Each blade of a folding drone propeller swings on a bearing sleeve, and 720 of these are needed a year. The hub below and the plate above have facing seats, 10 mm across and 2.5 mm deep, with 13 mm between their faces. In that gap lie the 10 mm thick blade root, bored 10 mm, two washers and a spring that sets the swing friction. An M6 bolt passes through everything and is drawn tight, but must neither squeeze the blade nor carry its pull. That pull reaches 2.7 kN at full speed, out in the rain.

The bolt's clamping force has to bypass the blade, so the sleeve is as long as the distance between the seats' floors: 13 + 2 × 2.5 = 18 mm. It takes the bolt's tension as a column, and only the spring presses on the blade.

The outside is 9.9 mm, which gives 0.1 mm of play in seats and blade. The bore is 6.2 mm, so the bolt passes without being loaded sideways. The wall that remains is strong enough: 2.7 kN in double shear over 46.8 mm² a side is 29 MPa, and bending between the seats adds about 87 MPa.

Stainless 420 bears this, resists the wet, and is harder than the aluminium seats. The sleeve is a plain ring, turned and cut off from 12 mm bar.

The model, in FreeCAD:

```python
"""Blade sleeve."""

import FreeCAD as App
import Part
from FreeCAD import Vector

ROOT_T = 10
WASHER_T = 1
SLEEVE_D = 10
SLEEVE_SEAT = 2.5
WAVE_GAP = 1

RINGS = {  # outside, bore, length
    "blade sleeve": (SLEEVE_D - 0.1, 6.2, ROOT_T + 2 * WASHER_T + WAVE_GAP + 2 * SLEEVE_SEAT),
}


def ring(outside, bore, length):
    body = Part.makeCylinder(outside / 2, length)
    return body.cut(Part.makeCylinder(bore / 2, length))


result = ring(*RINGS["blade sleeve"])
Part.show(result)
```
